At the back of a delivery robot, two of these meet the sprung pins of a charging dock.

- Each pin has a domed tip 4 mm across, presses with about 5 N and carries 6 A.
- The robot parks within 20 mm sideways and 3 mm in height of the pin's nominal place, which is the middle of this part.
- The part lies on an insulating block 8 mm thick, with 3.4 mm holes 26 mm to each side of the middle. The supply lead ends behind the block in an M3 ring tag.
- The second contact lies 24 mm above or below, centre to centre. Keep at least 8 mm of air between them.
- The block is 100 mm wide.
- Pins may slide across the face at every docking, several times a day, so nothing may stand proud of it.
- Dry rooms, wiped with a damp cloth.
- Quantity: 2,400 a year.

A flat bar is all the pins need. The parking error, 20 mm each way plus half a pin, asks for 44 mm of clear face. The screw heads leave 45 mm between them, and a length of 76 mm with round ends carries the bar past the screws. Its height of 12 mm covers 3 mm of error plus the 2 mm radius of the tip, and leaves 12 mm of air to the other contact.

Brass conducts well and does not rust where the pins rub. At 6 A through 12 × 3.04 mm the current density is only 0.16 A/mm². Nickel plating, 8 µm thick, keeps the face from tarnishing.

The 3.04 mm sheet is thick enough to sink M3 countersunk heads flush: the sink is 1.7 mm deep and leaves 1.4 mm under it. The same screws pass through the block and take the ring tags behind. The outline is laser-cut, the holes are drilled and countersunk in a jig, and tumbling takes off the burr that would scrape the pins.

The part in FreeCAD (millimetres):

```python
"""Charge contact."""

import FreeCAD as App
import Part
from FreeCAD import Vector

CLEAR = {3: 3.4, 4: 4.5, 5: 5.5, 6: 6.6}
SINK_M3 = 6.72
SHEET = 3.04


def pair(x, y):
    return [(-x, y), (x, y)]


CONTACT_SIZE = (76, 12)
CONTACT_SCREW_X = 26

length, width = CONTACT_SIZE
r = width / 2
cx = length / 2 - r
outline = Part.Wire([
    Part.LineSegment(Vector(-cx, -r, 0), Vector(cx, -r, 0)).toShape(),
    Part.Arc(Vector(cx, -r, 0), Vector(cx + r, 0, 0), Vector(cx, r, 0)).toShape(),
    Part.LineSegment(Vector(cx, r, 0), Vector(-cx, r, 0)).toShape(),
    Part.Arc(Vector(-cx, r, 0), Vector(-cx - r, 0, 0), Vector(-cx, -r, 0)).toShape(),
])
contact = Part.Face(outline).extrude(Vector(0, 0, SHEET))

sink_depth = (SINK_M3 - CLEAR[3]) / 2  # 90 degree countersink
for x, y in pair(CONTACT_SCREW_X, 0):
    hole = Part.makeCylinder(CLEAR[3] / 2, SHEET, Vector(x, y, 0))
    sink = Part.makeCone(CLEAR[3] / 2, SINK_M3 / 2, sink_depth, Vector(x, y, SHEET - sink_depth))
    contact = contact.cut(hole).cut(sink)

result = contact
Part.show(result)
```
